The upper run of a cart's track sags when the chain is slack, and needs a support to slide on. The chain has a 12.7 mm pitch, 7.92 mm rollers and 7.95 mm between its inner plates; it runs at 0.52 m/s, wet and gritty, and presses with about 30 N when the cart bounces. From the frame's front and the floor, it passes over two 19-tooth wheels of 38.6 mm pitch radius at (22.5, 79) and (468.8, 86) mm. Cross rods of 10 mm at (129.5, 90) and (349, 86) can be grooved for clips, and a 14 mm tube crosses at (251, 95). The yearly need is 200.

Sliding without oil at a light load suits acetal, and a flat blade can be laser cut from 6 mm sheet with no tool. Six millimetres leaves about 1 mm on each side between the chain's inner plates, so the blade carries the chain by its rollers.

Its top edge is parallel to the run and 0.3 mm below the rollers, so a sagging chain lands along the edge. A taut one touches it too: the wheels' teeth let the run fall by up to 38.6 × (1 − cos(180°/19)) = 0.5 mm at each pitch, and its weight adds sag. The blade therefore wears whenever the cart drives, and is to be checked with the chain. The blade covers 270 mm in the middle of the run. Its corners have a 15 mm radius, which leads the rollers on from either direction.

A round hole of 10.3 mm fits the front rod, and a slot 13 mm long and 10.3 mm high takes the rear one. Clips on both rods keep the blade in the chain's plane. The tube gets 16 mm, so it never fights the rods for position. The straight lower edge at 76 mm leaves nearly 5 mm of plastic under the lower rod.

The slot gives the blade room to grow. Acetal expands about 0.09 mm per metre and kelvin more than the steel side plates that hold the rods. Over 219.5 mm and 30 K that is 0.6 mm. Two round holes would allow only 0.3 mm of play, so in the heat the blade could bow into the chain's inner plates. The slot leaves 1.5 mm on each side of the rear rod, and the blade slides from the front rod. At the tube, 121.5 mm from that rod, it moves 0.33 mm, and the hole leaves 1 mm all round.

The part in CadQuery (millimetres):

```python
"""Chain guide. Carries the upper run by its rollers.
Drawn lying flat: X is the distance from the frame's front, Y the height above the floor."""

import math
import cadquery as cq

TRACK_PITCH = 12.7
TRACK_ROLLER = 7.92
TRACK_PLATE = 1.5
TRACK_LINKS = 90
GROUND_LINKS = 25
TRACK_TEETH = 19
TAB_HIGH = 8
BLOCK_CROWN = 13.5
BLOCK_BACK = TAB_HIGH - TRACK_PLATE  # from the chain's pins to the backs of the tread blocks that it carries
STAYS = ((75, 90), (129.5, 90), (349, 86), (400, 86))
GUIDE_STAYS = STAYS[1:3]
TIE_BOLT = (251, 95)
STAY_D = 10
GUIDE_THICK, GUIDE_FROM, GUIDE_TO, GUIDE_BOTTOM, GUIDE_GAP = 6, 108, 378, 76, 0.3
PIVOTS_Y = (174, 344)
TIE_D = 14
IDLER_Z = 79
SLOT_END = 50
MOTOR_Y, MOTOR_Z = 425, 202
SIDE_PITCH = 8
SIDE_LINKS = 46
SIDE_TEETH = 15
DRIVE_Z = 86
DRIVE_Y = MOTOR_Y + math.sqrt(((SIDE_LINKS - SIDE_TEETH) / 2 * SIDE_PITCH) ** 2 - (MOTOR_Z - DRIVE_Z) ** 2)


def pitch_radius(pitch, teeth):
    return pitch / 2 / math.sin(math.pi / teeth) if teeth else 0


def chain_legs(wheels, pitch):
    """The runs and wraps of a chain that goes anticlockwise round wheels (y, z, teeth), where 0 teeth is a corner.
    Each leg is its length in pitches, the wheel that it starts on, the heading there and the turn that it makes."""
    pairs = list(zip(wheels, wheels[1:] + wheels[:1]))
    runs = []
    for a, b in pairs:
        span, step = math.dist(a[:2], b[:2]), pitch_radius(pitch, a[2]) - pitch_radius(pitch, b[2])
        runs.append((math.sqrt(span ** 2 - step ** 2) / pitch, math.degrees(math.atan2(b[1] - a[1], b[0] - a[0]) + math.asin(step / span))))
    legs = []
    for (a, b), (length, heading), (_, onward) in zip(pairs, runs, runs[1:] + runs[:1]):
        turn = (onward - heading) % 360
        legs += [(length, a, heading, 0), (b[2] * turn / 360, b, heading, turn)]
    return legs


def track_wheels(idler_y):
    middle, half, z = sum(PIVOTS_Y) / 2, GROUND_LINKS * TRACK_PITCH / 2, BLOCK_CROWN + BLOCK_BACK
    return [(middle - half, z, 0), (middle + half, z, 0), (DRIVE_Y, DRIVE_Z, TRACK_TEETH), (idler_y, IDLER_Z, TRACK_TEETH)]


def taut_idler():
    """How far forward the springs draw the idler before the track is taut."""
    y = SLOT_END
    for _ in range(20):
        y += (sum(leg[0] for leg in chain_legs(track_wheels(y), TRACK_PITCH)) - TRACK_LINKS) * TRACK_PITCH / 2
    return y


IDLER_Y = taut_idler()


def under(y):
    z = IDLER_Z + (DRIVE_Z - IDLER_Z) * (y - IDLER_Y) / (DRIVE_Y - IDLER_Y)
    return y, z + pitch_radius(TRACK_PITCH, TRACK_TEETH) - TRACK_ROLLER / 2 - GUIDE_GAP


guide = (
    cq.Workplane("XY")
    .polyline([(GUIDE_FROM, GUIDE_BOTTOM), (GUIDE_TO, GUIDE_BOTTOM), under(GUIDE_TO), under(GUIDE_FROM)])
    .close()
    .extrude(GUIDE_THICK)
    .edges("|Z")
    .fillet(15)
    .faces(">Z")
    .workplane(origin=(0, 0, 0))
    .pushPoints([GUIDE_STAYS[0]])
    .hole(STAY_D + 0.3)
    .pushPoints([GUIDE_STAYS[1]])  # a slot: the acetal grows and shrinks from the front rod
    .slot2D(STAY_D + 3, STAY_D + 0.3)
    .cutThruAll()
    .pushPoints([TIE_BOLT])  # stays clear of the tube as the blade slides
    .hole(TIE_D + 2)
)

result = guide
```
